This block stores air at up to 7 bar behind a pneumatic stapling head, in wood dust, and houses its valves; 200 a year. From the nose tip (x rearward, y across, z up) it bears on the head at x 39, y ±21, z 70 to 177.5 (above the joint at z 163.5 this is the head's cap, a separate piece), with M4 threads at (y, z) (±16, 171.5), (−16, 117.5), (16, 141), (±16, 88), 4 mm dowels at (−16.5, 100), (16.5, 153), a reservoir opening −16.5 to 10 by 113 to 158.5 (less the corner below a line from (−5, 113) to (−16.5, 130), which leaves room for a screw), a return-air opening ±10 by 82.5 to 102, pilot air at (9, 168) and exhaust at (−6.5, 172). Side y 21 takes four 10 mm solenoid valves and M3 posts at x 64, z 121 and 148; add a 12 mm trigger cartridge, G1/4 inlet, silencers, outlets for two cylinders, a stay (x 90, y 11.1: M4 at z 99, 147, 3 mm dowels at 109.5, 153) and a hanger (M4 at x 56, y 13.5, z 70).

Air has to cross into the head at four openings, so I bolt the faces metal to metal and give each opening its own O-ring. The grooves are 1.15 mm deep for a 1.5 mm cord, with a 1 mm land inside them round the two large rooms. At 7 bar the reservoir pushes with under 0.7 x 30.5 x 51.5 = 1.1 kN, which six M4 screws hold easily.

The block is 51 x 42 x 107.5 mm, milled from 6061 and drilled from five sides. A reservoir pocket 37 mm deep and a return pocket 22.5 mm deep also take weight out. A notch of 25 x 24 mm at the lower rear gives the inlet, one cylinder's outlets and a small silencer a downward face, away from falling dust.

Exhausts run through drilled galleries to the silencers, so none blows onto the electrics. The trigger's bore has two steps, 12 and 11 mm, so that no O-ring is squeezed over the vent as the cartridge goes in.

The model, in build123d:

```python
"""Valve block. Bears on head and cap metal to metal, with an O-ring round each opening."""

import math
from typing import NamedTuple
from build123d import *

X, Y, Z = Vector(1, 0, 0), Vector(0, 1, 0), Vector(0, 0, 1)
STANDING = (Align.CENTER, Align.CENTER, Align.MIN)
SIDES = (-1, 1)
CUT = Mode.SUBTRACT
PITCH = {2: 0.4, 2.5: 0.45, 3: 0.5, 4: 0.7, 5: 0.8, 6: 1}
CLEARANCE = {2: 2.4, 2.5: 2.9, 3: 3.4, 4: 4.5, 6: 6.6}
G18, G18_PITCH = 9.728, 0.907  # ISO 228 G1/8
G14, G14_PITCH = 13.157, 1.337  # ISO 228 G1/4
DRILL_POINT = 118
LEAD = 0.4  # lead-in chamfer of fitted bores
GROOVE = {1: 1.3, 1.5: 2, 2.5: 3.15}  # O-ring cord: width of its groove
TIGHT, EASY = -0.02, 0.03  # reamed holes that grip a pin, or slip over it
FACE_CORD, FACE_DEEP, FACE_LAND = 1.5, 1.15, 1  # O-rings in a face that is bolted metal to metal: cord, groove's depth, land inside it
HEAD_Y = 21
HEAD_REAR = 39
HEAD_Z0 = 70
CAP_Z1 = 177.5
ROOM_Y = 10
ROOM_R = 5.5
RESERVOIR_NEAR, RESERVOIR_KNEE, RESERVOIR_FOOT, RESERVOIR_ZS = -16.5, 130, -5, (113, 158.5)
PILOT_WAY, PILOT_D, EXHAUST_WAY, EXHAUST_D = (9, 168), 3.5, (-6.5, 172), 5.5  # y, z
PIN_D = 3
BLOCK_X0, BLOCK_X1, NOTCH_X, NOTCH_Z = HEAD_REAR, 90, 65, 94
BLOCK_UPPER = [(-16, 171.5), (16, 171.5), (-16, 117.5), (16, 141)]  # y, z of its screws
BLOCK_LOWER = [(-16, 88), (16, 88)]
BLOCK_DOWELS, BLOCK_DOWEL_D, BLOCK_DOWEL_L = [(-16.5, 100), (16.5, 153)], 4, 12
UPPER_SEAT, LOWER_SEAT = 9, 4
TANK_Z0, TANK_FLOOR, BLOCK_RETURN_ZS, BLOCK_RETURN_FLOOR = 111, 76, (74.5, 104), 61.5  # its share of reservoir and return chamber
PILOT_SEAL, EXHAUST_SEAL = 4, 6  # bores of the O-rings round the two ways into the cap
STAY_T = 10
STAY_FOOT_ZS = (99, 147)
STAY_DOWEL_ZS = (109.5, 153)
STAY_DOWEL_IN = 4.5
TRIGGER_Y = 4
TRIGGER_Z = 166.5
THROAT_X = 51.7
CHAMBER_X = 54.5
CAGE_X = 61.5
CAGE_NOSE_X = 65.5
PLUG_CORE_X = 79.4
THROAT_D = 5
CHAMBER_D = 9.5
CAGE_NOSE = 11
CAGE_D = 12
CAGE_LEAD = 0.25
RISER, EXPANDER_D, EXPANDER_L = (46, TRIGGER_Y), 4, 4  # x, y of the trigger's supply, and the plug in its mouth, which its ball spreads into the wall
GALLERY, GALLERY_Z0, VENT = (83, -8), 124, (68.5, -3)  # x, y of the exhaust gallery, and of the trigger's vent into it
DRAIN, DRAIN_WAY_Y = (75.8, 16), 16.5  # x, y of the second exhaust, which serves the feeder's and the pusher's valve
GALLERY_PLUG, DRAIN_PLUG, CORE_PLUG_T = 7, 5, 1.6  # core plugs in the exhausts' mouths, set in with sealant
SILENCER = (-12, 141)  # y, z
INLET = (77.5, 2)
PORT_PITCH = 6
WAY_D = 2.5
SOLENOID_HOLES = [(-PORT_PITCH, -3), (PORT_PITCH, 3)]
FIRE_PITCH = 5.5
FIRE_HOLES = [(-FIRE_PITCH / 2, 3), (FIRE_PITCH / 2, -3)]
FIRE_INSET = 0.6  # the block's two outer ways lie this far inside the valve's ports, so that its gasket covers their mouths
PAWL_PORT_Y, PUSHER_PORT_Y, PUSHER_PORT_XS = -1.5, -14, (70, 85.5)


def on_block(x, z, along):
    """A valve's seat on the far face of the block; its coil points the way `along`."""
    return Plane((x, HEAD_Y, z), x_dir=along, z_dir=Y)


PUSHER_VALVE, PAWL_VALVE, FEED_VALVE = on_block(INLET[0], 104.5, -X), on_block(85, 123, Z), on_block(46.5, 124, Z)
FIRE_VALVE = on_block(81.5, 156.4, Z)
BOARD_X = 64
BOARD_Z = 140
BOARD_HOLES = (-19, 8)
POST_SPOTS = [(BOARD_X, BOARD_Z + dz) for dz in BOARD_HOLES]
FAR_Y = 6.1
HANGER_SPOTS = [(35, 13.5), (56, 13.5)]
STAY_SPOTS, STAY_DOWELS = ([(FAR_Y + STAY_T / 2, z) for z in zs] for zs in (STAY_FOOT_ZS, STAY_DOWEL_ZS))


class Holes(NamedTuple):
    """A group of like holes: `spots` are their mouths, `way` leads into the piece, `deep` is the depth at full size."""
    kind: str  # drill, flat, ream, bore, tap or sink
    d: float
    spots: list
    way: Vector
    deep: float
    through: bool = False
    pitch: float = 0
    core: float = 0  # depth of the smaller drilled hole, if it goes further
    lead: float = 0

    @property
    def drill(self):
        return round(round((self.d - self.pitch) / 0.05) * 0.05, 2) if self.kind == "tap" else round(self.d - 0.2, 1) if self.kind == "ream" else self.d


def drilled(d, spots, way, deep):
    return Holes("drill", d, spots, way, deep)


def pierced(d, spots, way, deep):
    return Holes("drill", d, spots, way, deep, through=True)


def counterbored(d, spots, way, deep, lead=0):
    return Holes("flat", d, spots, way, deep, lead=lead)


def reamed(d, spots, way, deep, through=True):
    return Holes("ream", d, spots, way, deep, through, core=0 if through else deep + 0.6, lead=LEAD)


def bored(d, spots, way, deep, through=False, lead=LEAD):
    return Holes("bore", d, spots, way, deep, through, lead=lead)


def tapped(d, spots, way, deep, through=False, pitch=0, core=0):
    pitch = pitch or PITCH[d]
    return Holes("tap", d, spots, way, deep, through, pitch, core or (0 if through else round(deep + 2 * pitch, 1)))


def point_length(d):
    return d / 2 / math.tan(math.radians(DRILL_POINT / 2))


def add_holes(table):
    for h in table:
        with Locations(*[Plane(spot, z_dir=h.way).location for spot in h.spots]):
            if h.kind == "sink":
                Cone(h.d / 2, 0, h.deep, align=STANDING, mode=CUT)
                continue
            Cylinder(h.d / 2, h.deep, align=STANDING, mode=CUT)
            if h.lead:
                Cone(h.d / 2 + h.lead, h.d / 2 - h.lead, 2 * h.lead, align=STANDING, mode=CUT)
            if h.core:
                Cylinder(h.drill / 2, h.core, align=STANDING, mode=CUT)
            if not h.through and h.kind in ("drill", "ream", "tap"):
                with Locations((0, 0, h.core or h.deep)):
                    Cone(h.drill / 2, 0, point_length(h.drill), align=STANDING, mode=CUT)


def at_x(x, spots):
    return [(x, y, z) for y, z in spots]


def at_y(y, spots):
    return [(x, y, z) for x, z in spots]


def at_z(z, spots):
    return [(x, y, z) for x, y in spots]


def across(x):
    return Plane.YZ.offset(x)


def side(y):
    return Plane.XZ.offset(-y)


def profile(plane, *corners):
    """A sketch through corners (u, v) or (u, v, radius)."""
    with BuildSketch(plane) as sketch:
        Polygon(*[c[:2] for c in corners], align=None)
        for c in corners:
            if len(c) > 2 and c[2]:
                fillet(sketch.vertices().sort_by_distance((*c[:2], 0))[0], c[2])
    return sketch.sketch


def rectangle(us, vs, radius=0):
    return (us[0], vs[0], radius), (us[1], vs[0], radius), (us[1], vs[1], radius), (us[0], vs[1], radius)


def widened(plane, corners, by):
    with BuildSketch(plane) as sketch:
        add(profile(Plane.XY, *corners))
        offset(amount=by)
    return sketch.sketch


def reservoir(z0, near=RESERVOIR_NEAR):
    """Corners (y, z) of the reservoir; its lower near corner gives way to a screw, and to the O-ring that passes it."""
    top, knee = RESERVOIR_ZS[1], z0 + (RESERVOIR_KNEE - z0) * (near - RESERVOIR_FOOT) / (RESERVOIR_NEAR - RESERVOIR_FOOT)
    return [(*corner, ROOM_R) for corner in ((RESERVOIR_FOOT, z0), (ROOM_Y, z0), (ROOM_Y, top), (near, top), (near, knee))]


def on_seat(seat, spots, height=0):
    return [tuple(seat.from_local_coords((u, v, height))) for u, v in spots]


OUTLETS, SUPPLY, EXHAUST = [(s * 1.5 * PORT_PITCH, 0) for s in SIDES], [(-PORT_PITCH / 2, 0)], [(PORT_PITCH / 2, 0)]
FIRE_EXHAUST, FIRE_SUPPLY, FIRE_SIGNAL = on_seat(FIRE_VALVE, [(k * (FIRE_PITCH - FIRE_INSET), 0) for k in (-1, 0, 1)])
SOLENOID_SEATS = (PUSHER_VALVE, PAWL_VALVE, FEED_VALVE)
PAWL_OUTLETS = [(BLOCK_X1, PAWL_PORT_Y, z) for _, _, z in on_seat(PAWL_VALVE, OUTLETS)]
PUSHER_OUTLETS = [(x, PUSHER_PORT_Y, NOTCH_Z) for x in PUSHER_PORT_XS]
TRIGGER = [(TRIGGER_Y, TRIGGER_Z)]
DRAIN_WAY = (DRAIN_WAY_Y, on_seat(FEED_VALVE, EXHAUST)[0][2] - 1)
TANK, BLOCK_RETURN = reservoir(TANK_Z0), rectangle((-ROOM_Y, ROOM_Y), BLOCK_RETURN_ZS, ROOM_R)


def valve_screws(height=0):
    return [p for seat in SOLENOID_SEATS for p in on_seat(seat, SOLENOID_HOLES, height)] + on_seat(FIRE_VALVE, FIRE_HOLES, height)


BLOCK_HOLES = [
    # screws
    pierced(CLEARANCE[4], at_x(BLOCK_X0, BLOCK_UPPER), X, BLOCK_X1 - UPPER_SEAT - BLOCK_X0),
    pierced(CLEARANCE[4], at_x(BLOCK_X0, BLOCK_LOWER), X, NOTCH_X - LOWER_SEAT - BLOCK_X0),
    counterbored(7.5, at_x(BLOCK_X1, BLOCK_UPPER), -X, UPPER_SEAT),
    counterbored(7.5, at_x(NOTCH_X, BLOCK_LOWER), -X, LOWER_SEAT),
    tapped(4, at_z(HEAD_Z0, HANGER_SPOTS[1:]), Z, 8.2),
    tapped(4, at_x(BLOCK_X1, STAY_SPOTS), -X, 7.2),
    tapped(2, valve_screws(), -Y, 4.8),
    tapped(3, at_y(HEAD_Y, POST_SPOTS), -Y, 6.8, core=7.6),
    # dowels to head and stay, and seats of the O-rings round the ways into the cap
    reamed(BLOCK_DOWEL_D + EASY, at_x(BLOCK_X0, BLOCK_DOWELS), X, BLOCK_DOWEL_L / 2 + 0.5, through=False),
    reamed(PIN_D + TIGHT, at_x(BLOCK_X1, STAY_DOWELS), -X, STAY_DOWEL_IN, through=False),
    *[counterbored(bore + 2 * FACE_CORD, at_x(BLOCK_X0, [way]), X, FACE_DEEP) for bore, way in ((PILOT_SEAL, PILOT_WAY), (EXHAUST_SEAL, EXHAUST_WAY))],
    # inlet, G1/4
    tapped(G14, at_z(NOTCH_Z, [INLET]), Z, 8, pitch=G14_PITCH, core=10.5),
    drilled(8, at_z(NOTCH_Z, [INLET]), Z, 25),
    # exhaust of cylinder, trigger, fire valve and pawl's valve, to the silencer; the G1/8 port takes its taper thread
    drilled(EXHAUST_D, at_x(BLOCK_X0, [EXHAUST_WAY]), X, GALLERY[0] - BLOCK_X0),
    drilled(6.5, at_z(CAP_Z1, [GALLERY]), -Z, CAP_Z1 - GALLERY_Z0),
    drilled(5, at_z(CAP_Z1, [VENT]), -Z, CAP_Z1 - TRIGGER_Z + 2),
    counterbored(GALLERY_PLUG, at_z(CAP_Z1, [GALLERY, VENT]), -Z, CORE_PLUG_T),
    drilled(3, [FIRE_EXHAUST, *on_seat(PAWL_VALVE, EXHAUST)], -Y, HEAD_Y - GALLERY[1] - 1),
    tapped(G18, at_x(BLOCK_X1, [SILENCER]), -X, 7.5, pitch=G18_PITCH, core=9.5),
    # exhaust of the feeder's and the pusher's valve, to the small silencer in the notch
    drilled(WAY_D, on_seat(FEED_VALVE, EXHAUST) + on_seat(PUSHER_VALVE, EXHAUST), -Y, HEAD_Y - DRAIN[1]),
    drilled(4, at_x(BLOCK_X0, [DRAIN_WAY]), X, DRAIN[0] - BLOCK_X0),
    counterbored(DRAIN_PLUG, at_x(BLOCK_X0, [DRAIN_WAY]), X, CORE_PLUG_T),
    tapped(6, at_z(NOTCH_Z, [DRAIN]), Z, 5.5, core=DRAIN_WAY[1] - NOTCH_Z),
    # trigger valve: plug M14 x 1.5, cage in two steps so that no O-ring is squeezed over the vent, pilot chamber, throat, way to the reservoir
    tapped(14, at_x(BLOCK_X1, TRIGGER), -X, 8.3, pitch=1.5, core=BLOCK_X1 - PLUG_CORE_X),
    bored(CAGE_D, at_x(PLUG_CORE_X, TRIGGER), -X, PLUG_CORE_X - CAGE_NOSE_X, lead=CAGE_LEAD),
    bored(CAGE_NOSE, at_x(CAGE_NOSE_X, TRIGGER), -X, CAGE_NOSE_X - CAGE_X),
    counterbored(CHAMBER_D, at_x(CAGE_X, TRIGGER), -X, CAGE_X - CHAMBER_X),
    counterbored(THROAT_D, at_x(CHAMBER_X, TRIGGER), -X, CHAMBER_X - THROAT_X, lead=LEAD),
    drilled(4, at_x(THROAT_X, TRIGGER), -X, THROAT_X - RISER[0]),
    drilled(3, at_z(CAP_Z1, [RISER]), -Z, CAP_Z1 - RESERVOIR_ZS[1] + 1),
    reamed(EXPANDER_D + TIGHT, at_z(CAP_Z1, [RISER]), -Z, EXPANDER_L, through=False),
    drilled(PILOT_D, at_x(BLOCK_X0, [PILOT_WAY]), X, 20),
    # supplies and outlets of the solenoid valves
    drilled(WAY_D, [FIRE_SIGNAL, *on_seat(FEED_VALVE, SUPPLY)], -Y, 14),
    drilled(WAY_D, [FIRE_SUPPLY, *on_seat(PAWL_VALVE, SUPPLY), *on_seat(PUSHER_VALVE, SUPPLY)], -Y, HEAD_Y - INLET[1]),
    drilled(4, [(TANK_FLOOR, 3, FIRE_SUPPLY[2] - 0.4)], X, 5.5),
    drilled(4, [(TANK_FLOOR, 3, on_seat(PAWL_VALVE, SUPPLY)[0][2])], X, 8),
    drilled(3, on_seat(PAWL_VALVE, OUTLETS), -Y, HEAD_Y - PAWL_PORT_Y + 1),
    drilled(3.7, on_seat(PUSHER_VALVE, OUTLETS), -Y, HEAD_Y - PUSHER_PORT_Y),
    tapped(3, PAWL_OUTLETS, -X, 3.8, core=5),
    tapped(5, PUSHER_OUTLETS, Z, 5.5, core=10),
]

with BuildPart() as block:
    outline = (BLOCK_X0, HEAD_Z0), (NOTCH_X, HEAD_Z0), (NOTCH_X, NOTCH_Z), (BLOCK_X1, NOTCH_Z), (BLOCK_X1, CAP_Z1), (BLOCK_X0, CAP_Z1)
    extrude(profile(side(-HEAD_Y), *outline), 2 * HEAD_Y, Y)
    for corners, floor in ((TANK, TANK_FLOOR), (BLOCK_RETURN, BLOCK_RETURN_FLOOR)):
        extrude(widened(across(BLOCK_X0), corners, FACE_LAND + GROOVE[FACE_CORD]), FACE_DEEP, X, mode=CUT)  # groove
        extrude(widened(across(BLOCK_X0), corners, FACE_LAND), FACE_DEEP, X)  # land
        extrude(profile(across(BLOCK_X0), *corners), floor - BLOCK_X0, X, mode=CUT)
    add_holes(BLOCK_HOLES)

result = block.part
```
